A cassette nest in a load lock tips 80° from open to upright. The tool has a light beam at the nest's left, which can be moved, and it has to be broken when the nest is upright. I need the piece that breaks it.

Measure from the hinge axis and the nest's middle plane, nest upright, front towards the door.

- Horn: inner face 116 mm left, 8 mm thick, with a 3.4 mm hole 2 mm in front of the axis and 65 mm up.
- Lug opposite the horn: outer face 112 mm left, reaching 10.5 mm in front.
- Cheek and cross plate: flush front faces 10 mm behind the axis, up to 76 mm high.
- Bracket: stay more than 92 mm left.

It carries only its own weight. Vacuum to 0.01 mbar, 15 to 60 °C, alcohol wiping; no zinc or paint. 150 a year.

The beam can be moved, so the flag should offer a generous target and be well out of the way when the nest is open. I bend a blade 22 mm wide and 46 mm high across the front. Upright, it stands 65 to 111 mm above the hinge; open, the whole flag lies below 30 mm.

It is 3 mm 304 sheet, laser-cut and bent once to a 3 mm inside radius. That needs no tooling at 150 a year, and no coating.

The slot between horn and lug is 4 mm, so 1 mm stays free and a nut won't fit. The sheet therefore carries the M3 thread itself, and the screw comes from outside. The thread runs through and traps no gas.

One screw would let the flag turn. Its rear edge butts on cheek and cross plate over 15 mm of height, which stops that. A 5 mm foot puts metal under the thread, and ends 2 mm short of the bend.

CAD program (build123d, mm):

```python
"""Flag, upright. x runs right from the horn's inner face, y forward from the hinge axis, and z up from 65 mm above that axis."""

from build123d import *

X = Vector(1, 0, 0)
Z = Vector(0, 0, 1)
LEFT, RIGHT = SIDES = (-1, 1)
FROM_FOOT = (Align.CENTER, Align.CENTER, Align.MIN)
CHEEK_BACK = -10
LUG_Y = 2
FLAG_T, FLAG_H, FLAG_FOOT = 3, 46, 5  # thick enough for its M3 thread
FLAG_PATH = [(FLAG_T / 2, CHEEK_BACK), (FLAG_T / 2, 13.5), (22, 13.5)]  # it butts on cheek and cross plate, so it can't turn


def outline(corners, mode=Mode.ADD):
    """Adds a polygon to the sketch, rounded at the corners that have a radius."""
    with BuildSketch() as shape:
        area = sum(a[0] * b[1] - a[1] * b[0] for a, b in zip(corners, corners[1:] + corners[:1]))
        Polygon(*[c[:2] for c in corners[::1 if area > 0 else -1]], align=None)
        for u, v, radius in (c for c in corners if len(c) == 3):
            fillet(shape.vertices().sort_by_distance((u, v))[0], radius)
    add(shape.sketch, mode=mode)


def box(u0, v0, u1, v1):
    return [(u0, v0), (u1, v0), (u1, v1), (u0, v1)]


def bent(path, t):
    """Corners of a sheet's section along its middle line, bent to an inside radius of one thickness."""
    points = [Vector(p) for p in path]
    ways = [(b - a).normalized() for a, b in zip(points, points[1:])]
    faces = {LEFT: [], RIGHT: []}
    for point, a, b in zip(points, ways[:1] + ways, ways + ways[-1:]):
        for side, face in faces.items():
            corner, turn = point + Z.cross(a + b) * (side * t / 2 / (1 + a.dot(b))), a.cross(b).Z * side
            face.append((corner.X, corner.Y) if a is b else (corner.X, corner.Y, t if turn > 0 else 2 * t))
    return faces[LEFT] + faces[RIGHT][::-1]


def holes(mouths, way, d, depth, sink=0):
    """Holes that run from their mouths along way, countersunk to the diameter sink."""
    with Locations(*[Plane(mouth, z_dir=way) for mouth in mouths]):
        Cylinder(d / 2, depth, align=FROM_FOOT, mode=Mode.SUBTRACT)
        if sink:
            Cone(sink / 2, d / 2, (sink - d) / 2, align=FROM_FOOT, mode=Mode.SUBTRACT)


with BuildPart() as flag:
    with BuildSketch():
        outline(bent(FLAG_PATH, FLAG_T))
    extrude(amount=FLAG_H)
    with BuildSketch():
        outline(box(0, CHEEK_BACK, FLAG_T, LUG_Y + FLAG_FOOT))
    extrude(amount=-FLAG_FOOT)
    holes([(0, LUG_Y, 0)], X, 3, FLAG_T)

result = flag.part
```
